Under the first cylinder of a pneumatic gripper sits a second, closed at the top by a partition with 6 bar on either side. Heights count from its lower joint: a 98 mm piston moves 16 mm, its underside from 5.5 to 21.5 and its rim 8 high, on a 22 mm rod through the partition, and from above a 52 mm piston hub comes down to 36 and stops there with up to 8,450 N. It joins a 98 mm bore above, at 35, and a cover with a 97.92 mm spigot, 5 high, below, with 4 mm dowels and six M5 screws on a 111 mm circle; two air lines pass 54 mm out, 30° apart; M8 bolts from above or M10 from below hold the gripper on a 112 mm circle, with two 6 mm adapter dowels on 111 mm; switch leads pass outside; 400 are needed a year.

Cylinder and partition are one piece, which saves a joint and its seal. It is turned from 7075-T6 bar, drilled and fluted, honed, hard anodised and polished in the bore.

The partition is 10 mm thick but dished to 6 mm in the middle, 54 mm across, where the hub comes down. The rod's hole is 22.4 mm, so the rod clears the metal by 0.2 mm and touches only its seal. The seal's 3 mm groove has 1.5 mm of metal on each side.

A 5 mm spigot with an O-ring centres the body above. Outside, 125 mm leaves a 13.5 mm wall for bolts, screws and air. The mounting holes are 8.5 mm, which passes an M8 bolt and is also the core of an M10 thread, cut 16 mm deep from below. The upper air window starts in a well in the roof, clear of the piston's seal.

The model, in build123d:

```python
"""Booster housing. z = 0 is the underside of the cover, 5 mm below the lower joint."""

from math import cos, radians, sin, tan
from build123d import *

BODY_D = 125
COVER_T = 5
SEAM_Z = 40
EDGE = 0.3
JAW_ANGLES = (90, 210, 330)
FLAT_ANGLES = (30, 150, 270)
FLUTE_D = 14
FLUTE_FLOOR_R = 57.5
FLUTE_R = FLUTE_FLOOR_R + FLUTE_D / 2
MOUNT_R = 56
MOUNT_M, MOUNT_THREAD = 10, 16  # for bolts from below
WALL_CIRCLE_R = 55.5  # circle of the screws and dowels in the cylinder wall
LOCATOR_ANGLES = (15, 165)
LOCATOR_D, LOCATOR_DEPTH = 6, 8  # H7, for the adapter's ISO 2338 dowels
TIE_ANGLES = tuple(range(0, 360, 60))
TIE_M = 5
UPPER_DOWEL_ANGLE, LOWER_DOWEL_ANGLE = 105, 75  # they clock housing and cover on the booster
DOWEL_D = 4
DOWEL_IN = 7
DOWEL_SEAT_D = DOWEL_D - 0.02  # reamed under size
BORE_D = 98
PISTON_STROKE = 16
BORE_LEAD, BORE_LEAD_ANGLE = 1.2, 20
SPIGOT_H = 5
SPIGOT_D = BORE_D - 0.08
RIM_H = 8
END_GAP = 0.5
CHAMBER_H = RIM_H + PISTON_STROKE + 2 * END_GAP
COVER_Z, PARTITION_Z = COVER_T + SPIGOT_H, SEAM_Z + SPIGOT_H
ROOF_Z, CEILING_Z = COVER_Z + CHAMBER_H, PARTITION_Z + CHAMBER_H
MAIN_PISTON_Z = CEILING_Z - END_GAP - RIM_H
HUB_D = 52
HUB_DROP = 4.5
HUB_Z = MAIN_PISTON_Z - HUB_DROP
DISH_D, DISH_Z = HUB_D + 2, HUB_Z - PISTON_STROKE  # the hub's room and stop in the partition
SPACER_D, SPACER_BORE_D = 22, 22.4
X_GROOVE_W = 3
X_GROOVE_DEPTH = 2.25
O_GROOVE_W = 2
O_DEPTH = 1.15
SPIGOT_RING_H = BORE_LEAD + O_GROOVE_W / 2
GALLERY_RECESS_D = 8.3
SPACER_SEAL_Z = (ROOF_Z + DISH_Z) / 2
OPEN_ANGLE, CLOSE_ANGLE = 255, 285
PORT_ANGLES = (OPEN_ANGLE, CLOSE_ANGLE)
GALLERY_R, GALLERY_D = 54, 3.5
WINDOW_D, WINDOW_H, WINDOW_REACH_R = 20, 2, 55  # crescents that join gallery and chamber
WINDOW_R = WINDOW_REACH_R - WINDOW_D / 2
WELL_D, WELL_R = 21, 38  # the upper windows open from wells in the roofs, clear of the piston seals
BOOSTER_WINDOWS = {OPEN_ANGLE: COVER_Z, CLOSE_ANGLE: ROOF_Z}
PITCH = {2.5: 0.45, 3: 0.5, 5: 0.8, 6: 1, 8: 1.25, 10: 1.5}
CORE = {2.5: 2.05, 3: 2.5, 5: 4.2, 6: 5, 8: 6.8, 10: 8.5}
CLEARANCE = {3: 3.4, 5: 5.5, 6: 6.6}
DRILL_POINT = 118
CUT = Mode.SUBTRACT
UP = (Align.CENTER, Align.CENTER, Align.MIN)


def polar(r, angle, side=0):
    a = radians(angle)
    return (r * cos(a) - side * sin(a), r * sin(a) + side * cos(a))


def above(z, points):
    return Locations(*[Pos(x, y, z) for x, y in points])


def below(z, points):
    return Locations(*[Pos(x, y, z) * Rot(180, 0, 0) for x, y in points])


def ring_of(r, angles):
    return [polar(r, a) for a in angles]


def turned(outline):
    """The solid of revolution of an outline of (radius, z) about the z axis."""
    with BuildPart() as part:
        with BuildSketch(Plane.XZ):
            Polygon(*outline, align=None)
        revolve(axis=Axis.Z)
    return part.part


def point_length(d):
    return d / 2 / tan(radians(DRILL_POINT / 2))


def hole(d, depth, lead=0, flat=False):
    """A drilled hole that runs down from z = 0, with a lead-in at its mouth."""
    mouth = [(d / 2 + lead, 0), (d / 2, -lead)] if lead else [(d / 2, 0)]
    return turned([(0, 0), *mouth, (d / 2, -depth), (0, -depth - (0 if flat else point_length(d)))])


def core_depth(m, thread):
    return thread + 2 * PITCH[m]


def tapped(m, thread, depth=None, lead=EDGE):
    """A tapped hole: the thread at its major diameter, and the core hole beyond it."""
    return hole(m, thread, lead, flat=True) + hole(CORE[m], depth or core_depth(m, thread))


def bore_mouth(z):
    """The lead-in of a cylinder bore that opens downward at z."""
    return [(BORE_D / 2, z + BORE_LEAD), (BORE_D / 2 + BORE_LEAD * tan(radians(BORE_LEAD_ANGLE)), z)]


def seal_groove(r, floor, z):
    """Upward through the groove of a four-lobed ring at z, in a wall at r."""
    low, high = z - X_GROOVE_W / 2, z + X_GROOVE_W / 2
    return [(r, low), (floor, low), (floor, high), (r, high)]


def spigot(z):
    """A spigot that stands on z and centres in a bore, with its O-ring groove."""
    r, groove, top = SPIGOT_D / 2, BORE_D / 2 - O_DEPTH, z + SPIGOT_H
    low, high = z + SPIGOT_RING_H - O_GROOVE_W / 2, z + SPIGOT_RING_H + O_GROOVE_W / 2
    return [(r, z), (r, low), (groove, low), (groove, high), (r, high), (r, top - EDGE), (r - EDGE, top)]


def partition_dish():
    """From the partition's top face down to the mouth of the spacer's bore."""
    r = SPACER_BORE_D / 2
    return [(DISH_D / 2 + PARTITION_Z - DISH_Z, PARTITION_Z), (DISH_D / 2, DISH_Z), (r + EDGE, DISH_Z), (r, DISH_Z - EDGE)]


def air_windows(heights):
    """What joins a cylinder's two chambers to their galleries."""
    with BuildPart() as part:
        with above(heights[OPEN_ANGLE], [polar(WINDOW_R, OPEN_ANGLE)]):
            Cylinder(WINDOW_D / 2, WINDOW_H, align=UP)
        with BuildSketch(Plane.XY.offset(heights[CLOSE_ANGLE]).rotated((0, 0, CLOSE_ANGLE))):
            SlotCenterPoint(((WELL_R + WINDOW_R) / 2, 0), (WINDOW_R, 0), WINDOW_D)
            with Locations((WELL_R, 0)):
                Circle(WELL_D / 2)
        extrude(amount=WINDOW_H)
    return part.part


UPPER_DOWEL, LOWER_DOWEL = ring_of(WALL_CIRCLE_R, (UPPER_DOWEL_ANGLE, LOWER_DOWEL_ANGLE))

body, bore = BODY_D / 2, SPACER_BORE_D / 2
with BuildPart() as part:
    add(turned([
        (body - EDGE, COVER_T), (body, COVER_T + EDGE), (body, SEAM_Z - EDGE), (body - EDGE, SEAM_Z), *spigot(SEAM_Z),
        *partition_dish(), *reversed(seal_groove(bore, SPACER_D / 2 + X_GROOVE_DEPTH, SPACER_SEAL_Z)),
        (bore, ROOF_Z + EDGE), (bore + EDGE, ROOF_Z), (BORE_D / 2, ROOF_Z), *bore_mouth(COVER_T)]))
    with above(SEAM_Z, ring_of(FLUTE_R, JAW_ANGLES)):
        Hole(FLUTE_D / 2)
    with below(COVER_T, ring_of(MOUNT_R, FLAT_ANGLES)):
        add(tapped(MOUNT_M, MOUNT_THREAD, SEAM_Z - COVER_T), mode=CUT)
    with above(SEAM_Z, ring_of(WALL_CIRCLE_R, TIE_ANGLES)):
        Hole(CLEARANCE[TIE_M] / 2)
    with below(COVER_T, ring_of(WALL_CIRCLE_R, LOCATOR_ANGLES)):
        add(hole(LOCATOR_D, LOCATOR_DEPTH, EDGE), mode=CUT)
    for face, z, point in ((above, SEAM_Z, UPPER_DOWEL), (below, COVER_T, LOWER_DOWEL)):
        with face(z, [point]):
            add(hole(DOWEL_SEAT_D, DOWEL_IN, EDGE), mode=CUT)
    with above(SEAM_Z, ring_of(GALLERY_R, PORT_ANGLES)):
        add(hole(GALLERY_RECESS_D, O_DEPTH, flat=True) + hole(GALLERY_D, SEAM_Z - COVER_T), mode=CUT)
    add(air_windows(BOOSTER_WINDOWS), mode=CUT)

result = part.part
```
